Core stacks and wound coil formers vary in size, but a heater's coil must not rattle on its leg. Two of these parts, on opposite sides, are tapped down between leg and coil until it is tight. Heights are from the coil's underside, radii from its axis.

- Outside: the former's bore, 100 mm across and 249 mm high, closed by a cap at its top.
- Inside: a fixed ramp, 30 mm wide and 224 mm high. Its face is at 46.48 mm at height 0 and leans toward the leg by 1 in 25.
- The pair takes up 0.96 mm of variation either way.
- It must stay put under 100 Hz hum (a dab of varnish is allowed), and come out again from above when the coil is serviced.
- Strong alternating field; up to 130 °C.
- Yearly need: 800.

Each wedge has to take up half of 0.96 mm, or 0.48 mm. On a slope of 1 in 25 that is 12 mm of travel up or down. With 24 mm of travel in a 249 mm former, a length of 224 mm still ends 1 mm under the cap at its highest.

The outer face is crowned to a radius of 49.75 mm, so it bears along its middle in the 100 mm bore and not on its edges. The back is tapered to match the ramp. The wedge is 4 mm thick at the tip and 12.96 mm at the head, and bears over its full 30 mm width on the ramp.

A slope of 0.04 is well below the friction of glass fibre on glass fibre, so it doesn't slide back; varnish secures it against the hum. To remove it, a screw goes into the M4 thread in its head, 13.5 mm deep, and pulls.

Pultruded GRP carries no eddy currents. For 130 °C it must be ordered with a class F resin (155 °C): common polyester profiles are rated for 100 °C or less, and would soften and let the coil work loose. The profile is sawn to length, tapped in a jig and tapered on its back.

The part in build123d (millimetres):

```python
"""Coil wedge. Tapped down its ramp until the coil is tight, whatever the stack's thickness, and locked with varnish. A screw in its head draws it out.
z = 0 is its tip, which stands 12 above the coil's underside in the middle of its travel."""

from build123d import *

UNDER_PLANE = (Align.CENTER, Align.CENTER, Align.MAX)
PITCH = {3: 0.5, 4: 0.7, 5: 0.8, 6: 1, 8: 1.25, 12: 1.75}
LEG = 70
FORMER_BORE = 100
GLUE_LINE = 0.1
STAVE_W = 30
STAVE_BACK = LEG / 2 + GLUE_LINE
STAVE_PLAY = 0.25
STAVE_R = FORMER_BORE / 2 - STAVE_PLAY
WEDGE_H = 224
WEDGE_TIP = 4
WEDGE_TAPER = 1 / 25
CAP_SCREW_R, CAP_THREAD = 42.5, (4, 13.5)


def tapped_hole(d, depth):
    """What drill and tap take out under z = 0."""
    with BuildPart() as hole:
        Cylinder(d / 2, depth, align=UNDER_PLANE)
        Cylinder((d - PITCH[d]) / 2, depth + 3 * PITCH[d], align=UNDER_PLANE)
    return hole.part


def stave_section():
    """A crowned strip between the leg and the former's bore, about the coil's axis."""
    with BuildSketch() as section:
        Circle(STAVE_R)
        with Locations((STAVE_BACK, 0)):
            Rectangle(LEG, STAVE_W, align=(Align.MIN, Align.CENTER), mode=Mode.INTERSECT)
    return section.sketch


with BuildPart() as wedge:
    extrude(stave_section(), amount=WEDGE_H)
    split(bisect_by=Plane((STAVE_R - WEDGE_TIP, 0, 0), z_dir=(1, 0, WEDGE_TAPER)))
    with Locations((CAP_SCREW_R, 0, WEDGE_H)):
        add(tapped_hole(*CAP_THREAD), mode=Mode.SUBTRACT)

result = wedge.part
```
